This is the bone of a walking toy's left leg: a crank drives it, and it carries the foot. Distances are outward from the robot's middle plane and up from the floor.

- Hip: a 3.6 mm pin on a slider, at height 115.5, free from 14.2 to 18.1 out. It pulls upward.
- Crank: a pin at height 94.5, from 19.4 to 35.8 out, 5.8 mm thick and tapering 0.7° a side. The crank's 8.8 mm hub, inboard of 19.4, circles it at 2.5 mm. The pin presses down at its inner end and up at its outer end.
- Ankle: a pin at height 24, 3.6 mm thick, which must turn with this part, in a fork 22.4 to 37.6 out.
- Foot spring: 5.5 mm outside, 6.5 N, its top at height 17.5, 8.5 mm ahead of the ankle and 23.85 out.
- Leg shell: two halves, 2 mm apart, clamp this part with 2 mm screws 34 out, at heights 86 and 50.

The foot may be pushed with 25 N. 100,000 a year.

Three pivots, a spring seat and a cranked shape in one piece call for moulding, and the running holes call for acetal.

The bar is a T. Its web is 2.5 mm thick and 12 wide. A 25 N push at the ankle gives 25 × 65.7 / 60 = 27 MPa just under the crank eye, and 50 in the bend there, where the web steps out to 22.6, against a yield of 65. A 2 mm rib stiffens it sideways and is what the shell's screws clamp. The web starts 15.5 mm out at the hip and steps to 19.6 to pass the crank's hub.

The crank eye is 16 mm long, to keep the leg from tilting inward. Its bore follows the pin's taper. The inner part is set 0.09 mm high and the last 3.5 mm the same amount low, so the pin's play is already taken up when the leg stands straight. The hip hole lies 0.09 mm low for the same reason.

The ankle barrel is 14.8 mm long, and its hole is 0.08 mm tight on the knurled pin. A short arm ahead of it ends in a peg that centres the spring.

CAD program (CadQuery, mm):

```python
"""Left drive link."""

import math
import cadquery as cq

DRAFT = 1
RIB_DRAFT = 0.5
BOSS_DRAFT = 0.6
PLAY = 0.2
CLEAR = 2.3
CRANK_Z, THROW, ROD = 97, 2.5, 21  # crank axis, crank radius, crank pin to hip
CRANK_PIN_Z = CRANK_Z - THROW
HIP_Z, ANKLE_Z = CRANK_PIN_Z + ROD, 24
SEATED = 0.09
PIN_D = 3.6
EYE, EYE_D, TIGHT = 3.6, 7.2, 0.08  # length and outside of a link's eye; a knurled pin is so much larger than its hole
ANKLE_PIN_D, BARREL_X = (3, 3.6, 4.2), (22.6, 37.4)  # the ankle pin's steps: in the inner lug, in the link's barrel, in the outer lug
LONG_EYE, LONG_EYE_D, LAND = 16, 9.6, 3.5  # length and outside of the eye on the crank pin, and length of the land at its outer end
HIP_X = 14.2
CRANK_X = 19.4
DRIVE_PATH = [(15.5, HIP_Z), (15.5, 110), (CRANK_X + PLAY, 103), (CRANK_X + PLAY, 89.5), (BARREL_X[0], 84.5), (BARREL_X[0], ANKLE_Z)]  # its inner face
DRIVE_OUTLINE = [(EYE_D / 2 - 0.1, HIP_Z), (6, 103), (6, 45), (EYE_D / 2 - 0.1, ANKLE_Z)]  # half of it, seen from the side
DRIVE_RIDGE = [(37, ANKLE_Z), (37, 88.8), (35, 90), (35, 97), (29, 99.5), (21.4, 105.5), (17.9, 112.4)]  # its rib, which the leg's screws clamp
LINK = 2.5
LINK_RIB = 2
SPUR_Y, SPUR_Z, SPUR_TONGUE, SPRING_PEG = -8.5, 17.5, 3.4, 2.2  # the ankle spring's seat on the drive link, and the pegs in its ends
ANKLE_SPRING_D = 5.5
CRANK_PIN_D = 5.8
CRANK_DRAFT = 0.7
LEG_SCREWS = [(34, 86), (34, 50)]


def pin(z, d, start, end, taper=0, lead=0):
    """A round boss or hole along x at height z, of diameter d at start. lead: a chamfer at a hole's mouth."""
    way = math.copysign(1, end - start)
    r, tip = d / 2, d / 2 - abs(end - start) * math.tan(math.radians(taper))
    mouth = [(start, r + lead), (start + way * lead, r)] if lead else [(start, r)]
    return (
        cq.Workplane("XY", origin=(0, 0, z))
        .polyline([(start, 0), *mouth, (end, tip), (end, 0)])
        .close()
        .revolve(360, (0, 0, 0), (1, 0, 0))
    )


def crank_pin_d(x):
    return CRANK_PIN_D - 2 * (x - CRANK_X) * math.tan(math.radians(CRANK_DRAFT))


# A cranked bar of T section: a web on the path, inside the outline
outline = (
    cq.Workplane("YZ")
    .polyline([*DRIVE_OUTLINE, *((-y, z) for y, z in reversed(DRIVE_OUTLINE))])
    .close()
    .extrude(50)
)
web = (
    cq.Workplane("XZ")
    .polyline([*DRIVE_PATH, *((x + LINK, z) for x, z in reversed(DRIVE_PATH))])
    .close()
    .extrude(10, both=True)
    .intersect(outline)
)

# and a rib out to the ridge, which is LINK_RIB thick at the leg's screws
top_x = DRIVE_PATH[0][0]
half = LINK_RIB / 2 + (LEG_SCREWS[0][0] - top_x) * math.tan(math.radians(RIB_DRAFT))
wedge = (
    cq.Workplane("YZ", origin=(top_x, 0, (HIP_Z + 1) / 2))
    .rect(2 * half, HIP_Z + 1)
    .extrude(40 - top_x, taper=RIB_DRAFT)
)
rib = (
    cq.Workplane("XZ")
    .polyline([*((x + 1, z) for x, z in DRIVE_PATH), *DRIVE_RIDGE])
    .close()
    .extrude(5, both=True)
    .intersect(wedge)
)

# The ankle spring's seat
seat, tongue = ANKLE_SPRING_D / 2 + PLAY, SPUR_TONGUE / 2
spur = (
    cq.Workplane("YZ", origin=(BARREL_X[0], 0, 0))
    .polyline([
        (0, ANKLE_Z + 2.5), (SPUR_Y - seat, SPUR_Z + 2.2), (SPUR_Y - seat, SPUR_Z), (SPUR_Y - tongue, SPUR_Z),
        (SPUR_Y - tongue + PLAY, SPUR_Z - SPRING_PEG), (SPUR_Y + tongue - PLAY, SPUR_Z - SPRING_PEG), (SPUR_Y + tongue, SPUR_Z),
        (SPUR_Y + seat + 1, SPUR_Z), (0, ANKLE_Z - 2.5),
    ])
    .close()
    .extrude(LINK)
    .edges("|X and <Z")
    .fillet(0.8)
    .edges(cq.selectors.NearestToPointSelector((BARREL_X[0] + LINK / 2, SPUR_Y - seat, SPUR_Z + 2.2)))
    .fillet(0.8)
)

# The long eye's hole follows the crank pin's taper. The pin lies on the bottom of its inner end and on the top of the land at its outer end.
start, end = CRANK_X + PLAY, CRANK_X + PLAY + LONG_EYE
long_bore = pin(CRANK_PIN_Z + SEATED, crank_pin_d(start) + PLAY, start, end - LAND, CRANK_DRAFT, lead=0.4)
land_bore = pin(CRANK_PIN_Z - SEATED, crank_pin_d(end - LAND) + PLAY - 0.02, end - LAND, end)

screw_holes = (
    cq.Workplane("XZ")
    .pushPoints(LEG_SCREWS)
    .circle(CLEAR / 2)
    .extrude(LINK_RIB, both=True)
)

link = (
    web.union(rib)
    .union(pin(HIP_Z, EYE_D, top_x + LINK, top_x))
    .union(pin(HIP_Z, EYE_D, top_x, HIP_X + PLAY, DRAFT))
    .union(pin(CRANK_PIN_Z, LONG_EYE_D, start, end, BOSS_DRAFT))
    .union(pin(ANKLE_Z, EYE_D + 0.3, *BARREL_X, BOSS_DRAFT))
    .union(spur)
    .cut(pin(HIP_Z - SEATED, PIN_D + PLAY, HIP_X + PLAY + EYE, HIP_X, lead=0.3))
    .cut(long_bore)
    .cut(land_bore)
    .cut(pin(ANKLE_Z, ANKLE_PIN_D[1] - TIGHT, *reversed(BARREL_X), lead=0.15))
    .cut(screw_holes)
)

result = link
```
